Outer half of the hollow right leg of a walking toy robot; 200,000 a year. Datum: the leg's middle plane at hip height, y backwards, z up, in mm.

- The inner half closes on the middle plane. No fixing may show from outside.
- A leg bar, 3 thick, lies in the middle plane and must be held by the shell. It has a 5.16 hole at y -4, z -14 and an upright slot, 5.16 x 6.16, at y -4, z -88.
- The front hip pin, 4 in diameter, lies at y -9, z 0 and reaches 7 outward. The leg swings on it.
- A link, 4.6 thick, runs at y 9 and passes out at top and bottom. Its pin also reaches 7 outward.
- A shin guard has 3.6 pegs that enter from the front in the middle plane, at z -56 and -86.
- The hanging forearm passes 17.1 outward, down to z -16; the hand and its gun pass 19.6 outward.
- Standing on this leg alone, the robot puts 100 N mm sideways on the hip pin.
- Blue; scratches must not show.

The shell is moulded in ABS, blue throughout so that scratches stay blue, with a 1.3 mm wall. It parts on the middle plane.

Two 5 mm screw bosses run through the bar's hole and slot and end 2.6 mm beyond the middle plane, so the screws that close the leg also hold the bar. A 6.6 mm collar on each leaves the bar 0.1 mm of play on this side. A third boss at the calf closes the back edge. All screws come from the inner side.

A blind ear takes the end of the hip pin. With its partner on the inner half, about 12 mm away, it turns the 100 N mm into some 8 N on each, under 1 MPa on the pin.

Bar, link and pegs pass through notches in the edge. Those for bar and link lean 4°, because core and cavity shut on each other there. The panel lines are 0.35 mm deep.

CAD program (CadQuery, mm):

```python
"""Right leg outer."""

import math
import cadquery as cq

LEG_WALL = 1.3  # shells of legs and feet
DRAFT, SHUT_OFF = 1.0, 4  # on walls, and on the edges of notches where core and cavity shut on each other


def polar(r, degrees, centre=(0, 0)):
    return centre[0] + r * math.cos(math.radians(degrees)), centre[1] + r * math.sin(math.radians(degrees))


def box(u0, u1, v0, v1):
    return [(u0, v0), (u1, v0), (u1, v1), (u0, v1)]


def offset_outline(points, by):
    turn = math.copysign(1, sum(a[0] * b[1] - b[0] * a[1] for a, b in zip(points, [*points[1:], points[0]])))
    out = []
    for k, here in enumerate(points):
        a = (cq.Vector(here) - cq.Vector(points[k - 1])).normalized()
        b = (cq.Vector(points[(k + 1) % len(points)]) - cq.Vector(here)).normalized()
        step = cq.Vector(a.y + b.y, -a.x - b.x) * (turn * by / (1 + a.dot(b)))
        out.append((here[0] + step.x, here[1] + step.y))
    return out


def stroke(points, width=0.6):
    """The outline of a line through the points."""
    ways = [(cq.Vector(b) - cq.Vector(a)).normalized() for a, b in zip(points, points[1:])]
    steps = [cq.Vector(a.y + b.y, -a.x - b.x) * (width / 2 / (1 + a.dot(b))) for a, b in zip([ways[0], *ways], [*ways, ways[-1]])]
    return [(p[0] + s.x, p[1] + s.y) for p, s in zip(points, steps)] + [(p[0] - s.x, p[1] - s.y) for p, s in zip(points[::-1], steps[::-1])]


def prism(outline, x0, x1, draft=DRAFT):
    """The (y, z) outline at x0, drawn to x1 and widening on the way by the draft."""
    wide = offset_outline(outline, abs(x1 - x0) * math.tan(math.radians(draft)))
    near, far = ([cq.Vector(x, y, z) for y, z in ring] for ring, x in ((outline, x0), (wide, x1)))
    rings = [near, far, *([near[k - 1], near[k], far[k], far[k - 1]] for k in range(len(near)))]
    faces = [cq.Face.makeFromWires(cq.Wire.makePolygon(ring, close=True)) for ring in rings]
    return cq.Solid.makeSolid(cq.Shell.makeShell(faces))


PIN_DRAFT = 0.6


def peg(at, d, x0, x1, draft=PIN_DRAFT):
    """Round, d across at x0, and widening toward x1 by the draft."""
    length = abs(x1 - x0)
    return cq.Solid.makeCone(d / 2, d / 2 + length * math.tan(math.radians(draft)), length, cq.Vector(x0, *at), cq.Vector(math.copysign(1, x1 - x0), 0, 0))


def count_up_to(values, v):
    """How many of the rising values are no greater than v."""
    return sum(value <= v for value in values)


def eased(rows, v):
    """The row at v, on curves through the rows that never overshoot."""
    k = min(max(count_up_to([r[0] for r in rows], v) - 1, 0), len(rows) - 2)
    h = rows[k + 1][0] - rows[k][0]
    t = min(max((v - rows[k][0]) / h, 0), 1)
    rates = [[(q - p) / (b[0] - a[0]) for p, q in zip(a, b)] for a, b in ((rows[i], rows[i + 1]) for i in (max(k - 1, 0), k, min(k + 1, len(rows) - 2)))]
    first, last = ([2 * p * q / (p + q) if p * q > 0 else 0 for p, q in zip(a, b)] for a, b in zip(rates, rates[1:]))
    return [(1 + 2 * t) * (1 - t) ** 2 * a + t * (1 - t) ** 2 * h * p + t * t * (3 - 2 * t) * b + t * t * (t - 1) * h * q for a, b, p, q in zip(rows[k], rows[k + 1], first, last)]


def levels(rows, signs, grow, v0, v1, count):
    """Rows at even steps from v0 to v1, moved square to the surface by grow; signs says which way is out for each size."""
    def row(v):
        near = [(eased(rows, v + grow * math.sin(a)), grow * math.cos(a)) for a in (k * math.pi / 16 for k in range(-7, 8))]
        return [v, *(s * (max if grow > 0 else min)(s * r[i] + g for r, g in near) for i, s in enumerate(signs, 1)), *eased(rows, v)[len(signs) + 1:]]
    fine = [row(v0 + (v1 - v0) * k / 60) for k in range(61)]
    run = [0]
    for a, b in zip(fine, fine[1:]):
        run.append(run[-1] + math.hypot(b[0] - a[0], max(abs(q - p) for p, q in zip(a[1:len(signs) + 1], b[1:]))))
    spots = [(min(count_up_to(run, s := run[-1] * k / (count - 1)), 60) - 1, s) for k in range(count)]
    return [row(v0 + (v1 - v0) * (i + (s - run[i]) / (run[i + 1] - run[i])) / 60) for i, s in spots]


def arch(half, high, n, lean, count):
    """Points at even steps over an arch; n: 2 is an ellipse, 3 full, 6 nearly square."""
    turns = [k * math.pi / 200 for k in range(201)]
    rise = [math.sin(t) ** (2 / n) if 0 < k < 200 else 0 for k, t in enumerate(turns)]
    fine = [((half - lean * r) * math.copysign(abs(math.cos(t)) ** (2 / n), math.cos(t)), high * r) for t, r in zip(turns, rise)]
    run = [0]
    for a, b in zip(fine, fine[1:]):
        run.append(run[-1] + math.dist(a, b))
    spots = [(min(count_up_to(run, s := run[-1] * k / count), 200) - 1, s) for k in range(count + 1)]
    return [tuple(p + (q - p) * (s - run[i]) / (run[i + 1] - run[i]) for p, q in zip(fine[i], fine[i + 1])) for i, s in spots], run[-1] / count


def bulge(rows, grow=0, count=12):
    """One side of a body, lofted through rows (v, u0, u1, depth, n), with drafted ends."""
    v0, v1, base, sections = rows[0][0] - grow, rows[-1][0] + grow, 1.5 if grow < 0 else 0.5, []
    laid = levels(rows, (-1, 1, 1), grow, v0 - 0.1, v1 + 0.1, count)
    for k, (v, u0, u1, depth, n) in enumerate(laid):
        a, b = laid[max(k - 1, 0)], laid[min(k + 1, count - 1)]
        steep = min(math.hypot(1, max(abs(b[1] - a[1]), abs(b[2] - a[2])) / (b[0] - a[0])), 3)
        lean = min(math.tan(math.radians(1.5 * DRAFT)) * steep * (depth + base), 0.3 * (u1 - u0))
        spots, step = arch((u1 - u0) / 2, depth + base, n, lean, 12)
        points = [cq.Vector(w - base, (u0 + u1) / 2 + u, v) for u, w in spots]
        ways = [cq.Vector(way * (depth + base), -lean, 0).normalized() * step for way in (1, -1)]
        curve = cq.Edge.makeSpline(points, tangents=ways, parameters=list(range(13)), scale=False)
        sections.append(cq.Wire.assembleEdges([curve, cq.Edge.makeLine(points[-1], points[0])]))
    return cq.Workplane(obj=cq.Solid.makeLoft(sections)).intersect(slab(v0, v1, 60, 1 if grow < 0 else 0))


def slab(v0, v1, depth, past=0):
    """What lies outward of the parting between v0 and v1, with draft."""
    lean = math.tan(math.radians(DRAFT))
    return (
        cq.Workplane("XZ")
        .polyline([(-past, v0 - past * lean), (-past, v1 + past * lean), (depth, v1 - depth * lean), (depth, v0 + depth * lean)])
        .close()
        .extrude(70, both=True)
    )


# rows (z, front, back, depth outward, n outward)
LEG = ((-100.5, -14, 18.5, 13.5, 2.5), (-88, -15, 22, 15.3, 2.4), (-70, -16, 25.3, 16.5, 2.4), (-55, -17.5, 22.3, 16, 2.4), (-43, -19, 15.3, 14.8, 2.4),
       (-30, -20.5, 18, 15.5, 2.4), (-14, -21.5, 22, 15.4, 2.4), (-3, -20.5, 21.3, 15, 2.5), (2.5, -17.5, 18.5, 12.3, 2.5))
KNEE = ((0, -43), 8, 18)


def leg_skin(grow=0):
    at, d, high = KNEE
    return bulge(LEG, grow, count=20).union(peg(at, d + 2 * grow, high + grow, 8, 4))


PILOT = 1.84
BOSS_D, NEST = 5, 1
LINE = 0.35  # depth of panel lines


def sunk(skin, outlines, low, high):
    """Panel lines and recesses: the outlines, down to the skin."""
    first, *others = [prism(o, low, high, PIN_DRAFT) for o in outlines]
    return [s for s in first.fuse(*others).cut(skin.val()).Solids() if s.Volume() > 0.01]


def reach(skin, at):
    """How far the skin stands from the parting there."""
    line = cq.Edge.makeLine(cq.Vector(1, *at), cq.Vector(40, *at))
    return max(p.X for p in line.intersect(skin.val()).Vertices())


BAR_Y, LINK_Y = -9, 9  # leg bar and levelling link stand either side of the robot's weight, which keeps both pressed
BAR_T = 3
HUB_T = 4.6
HIP_D = 4
FIT = 0.1
EAR_D, EAR_END = 7.2, 11.3  # both halves of the leg bear on the hip pin
LEG_SCREWS = ((-4, -14, -BAR_T / 2 - 0.1 - NEST), (-4, -88, -BAR_T / 2 - 0.1 - NEST), (17, -70, 0))
SHIN_PEGS, SHIN_PEG_D = (-56, -86), 3.6
THIGH_LINES = ([(-17, -2.5), (8, -2.5), (17, -5)], [(-12.5, -10), (5, -9.5), (14, -11.5), (22, -17)], [(-11, -4), (-12.5, -10), (-18, -18.5)], [(-23, -19), (0, -18.6), (10, -20.5), (20, -28)])
CALF_LINES = ([(-4, -65), (8, -68), (26, -73.5)], [(-3, -80), (24, -87)], [(4, -48), (10, -61), (13, -69)], [(5, -45), (14, -49.5), (23, -55)])
KNEE_LINES = ([(-22, -31.1), (-13.5, -38.1), (-5.9, -43.8)], [(-4.9, -46.7), (-1.5, -65.2)])


def leg_notches():
    """Where bar and link, the shin guard's pegs and the link's hip pin pass the wall."""
    foot, bar, link = LEG[0][0], BAR_T / 2 + 0.1, HUB_T / 2 + 0.2
    ways = ((box(BAR_Y - 6.4, LINK_Y - 4, -4.5, 6), bar), (box(LINK_Y - 4.6, LINK_Y + 4.6, -4.5, 6.5), link), (box(BAR_Y - 2.2, -1.4, foot - 3, foot + 3), bar), (box(LINK_Y - 3.3, LINK_Y + 3.3, foot - 3, foot + 3), link),
            (box(LINK_Y - 2.4, LINK_Y + 2.4, -4, 7), 7.5))
    return [prism(outline, depth, -1, SHUT_OFF) for outline, depth in ways]


skin = leg_skin()
leg = skin
for line in sunk(leg_skin(-LINE), [stroke(line, 0.45) for line in THIGH_LINES + CALF_LINES + KNEE_LINES], -0.5, 18):
    leg = leg.cut(line)

# ring around the knee's middle
(knee_y, knee_z), _, knee_high = KNEE
leg = leg.cut(
    cq.Workplane("XY", origin=(knee_high - 0.4, knee_y, knee_z))
    .polyline([(0, 1.3), (0, 2.4), (1, 2.7), (1, 1)])
    .close()
    .revolve(360, (0, 0, 0), (1, 0, 0))
)

# the hollow, with bosses, hip ear and collars left standing
bosses = [peg((u, v), BOSS_D, seat, 45) for u, v, seat in LEG_SCREWS]
collars = [peg(s[:2], 6.6, BAR_T / 2 + 0.1, 20) for s in LEG_SCREWS[:2]]  # shoulders for the leg bar
room = leg_skin(-LEG_WALL)
for body in (*bosses, peg((BAR_Y, 0), EAR_D, 1, 20), *collars):
    room = room.cut(body)
leg = leg.cut(room)

# two bosses reach past the parting
for u, v, seat in LEG_SCREWS[:2]:
    leg = leg.union(peg((u, v), BOSS_D, seat, 0))

for u, v, seat in LEG_SCREWS:
    floor = min(reach(skin, polar(1, a, (u, v))) for a in (10, 100, 190, 280)) - 1.2
    leg = leg.cut(peg((u, v), PILOT, seat - 0.5, floor, -PIN_DRAFT + 0.05))

# hip ear, where it stands out of the leg, and the hole for the hip pin
ear = peg((BAR_Y, 0), EAR_D, EAR_END, 1).cut(leg_skin(-LEG_WALL / 2).val())
for piece in ear.Solids():
    leg = leg.union(piece)
r = (HIP_D + FIT) / 2
leg = leg.cut(cq.Solid.makeCone(r + 0.12, r + 0.02, EAR_END - LEG_WALL, cq.Vector(0, BAR_Y, 0), cq.Vector(1, 0, 0)))

for notch in leg_notches():
    leg = leg.cut(notch)
leg = leg.cut(
    cq.Workplane("XZ", origin=(0, -10, 0))
    .pushPoints([(0, z) for z in SHIN_PEGS])
    .circle((SHIN_PEG_D + 0.12) / 2)
    .extrude(12)
)

result = leg.mirror("YZ")
```
